When a linear motor carriage overruns, this part must absorb 2.5 J within 3 mm and pass no more than 2.4 kN to the end plate behind it. The plate holds it by two M3 screws 13 mm apart that reach 3.1 mm in, and the carriage must first touch it 10 mm from the plate; measured from the screws' height, the carriage's end face spans 1 to 7 mm above, a guide block's end, a plastic cap that holds its ball returns, lies 0.2 mm further back from 6.5 mm below to 0.9 mm above, the fixed rail's end lies 10 mm from the plate and reaches up to 2.8 mm below, a fixed screw head ends 6.8 mm below, and the plate, 33 mm wide with the screws about its middle, ends 6 mm above. The stage has one at each end, facing each other, which makes 800 a year, in clean air at 10 to 40 °C.

A solid block of 95 Shore A polyurethane is stiff enough to stop the carriage in so short a space. It is 33 mm wide, 11.5 mm high and 10 mm long. By the sum below, 2.5 J takes 2.6 mm and 1.9 kN. That estimate needs a drop test.

Rubber won't hold a thread, so the block is moulded over two brass M3 inserts, 4 mm in diameter and 4 mm long, flush with the plate. The 3.6 mm holes run on through the block, along the mould's pull, and pins through them can carry the inserts. The pins leave two grooves 0.3 mm deep under the striking part, which do no harm. The cut in the face opens along the same pull, so a plain two-plate mould is enough.

The block is centred on the screws, and its left and right halves are mirror images. Turned round, with the cut still below, it fits the opposite end, so one mould serves both. The screws would also hold it upside down, and then it would strike the guide block's cap, so the fitter must check that the cut lies toward the rail. The striking face has a 1 mm chamfer at its top and sides.

The face is cut back by 4.5 mm from its lower edge to 1.5 mm above the screws' height, so that it meets the carriage alone. A flat face would also strike the guide block's plastic end cap: with a block of 90 Shore A, 30 mm wide, the cap would take about 0.7 kN (7 MPa on some 95 mm²), which could break the ball returns. After 3 mm of travel the cut still clears the cap by 1.7 mm. The push lies 3.6 mm above the middle of the 11.5 mm high block and tilts the part behind the cut, which brings its lower edge forward by about 0.5 mm. A cut of 3.5 mm would leave next to no room for that.

The part behind the cut also yields about 2.2 times as much as under a central push. With about 135 mm² over the front 4.5 mm and 360 mm² behind, 90 Shore A, with about 36 MPa of effective modulus, would give only 0.54 kN/mm, and 2.5 J would take 3.05 mm, more than is allowed. So the rubber is harder, 95 Shore A: with about 50 MPa it gives 0.75 kN/mm, and 2.5 J takes 2.6 mm and 1.9 kN. Both the modulus and the effect of the off-centre push are estimates, so the drop test must be done on this shape and in this rubber, and must also show that the cap stays untouched.

The part in OpenSCAD (millimetres):

```openscad
// Bumper, of 95 Shore A polyurethane. One solid block serves both ends: at the far end it is turned round, with the cut still below.

$fn = 96;

TRACK_L = 320;
RUN = 300;  // length of the rail, and between the bumpers' striking faces
BACK = -14.5;
FRONT = 18.5;
MID_X = (BACK + FRONT) / 2;
END_L = (TRACK_L - RUN) / 2;
COLUMN = 6.5;
BUMPER_W = 33;
BUMPER_H = 11.5;
BUMPER_EDGE = 1;
CUT_L = 4.5;  // the face is cut back below the carriage, to clear the guide block's end cap
CUT_TOP = 1.5;  // above the screws' height
BUMPER_HOLE = 3.6;
INSERT_D = 4;
INSERT_L = 4;
eps = 0.01;

module block() {
    translate([BACK - MID_X, 0, -BUMPER_H / 2])
        hull() {
            cube([BUMPER_W, END_L - BUMPER_EDGE, BUMPER_H]);
            translate([BUMPER_EDGE, 0, BUMPER_EDGE])
                cube([BUMPER_W - 2 * BUMPER_EDGE, END_L, BUMPER_H - 2 * BUMPER_EDGE]);
        }
}

module cap_room() {
    translate([-BUMPER_W / 2 - eps, END_L - CUT_L, -BUMPER_H / 2 - eps])
        cube([BUMPER_W + 2 * eps, CUT_L + eps, BUMPER_H / 2 + CUT_TOP + eps]);
}

module screw_hole() {
    rotate([-90, 0, 0]) {
        translate([0, 0, -eps])
            cylinder(d = BUMPER_HOLE, h = END_L + 2 * eps);
        translate([0, 0, -eps])
            cylinder(d = INSERT_D, h = INSERT_L + eps);
    }
}

module bumper() {
    difference() {
        block();
        cap_room();
        for (s = [-1, 1])
            translate([s * COLUMN, 0, 0])
                screw_hole();
    }
}

bumper();
```
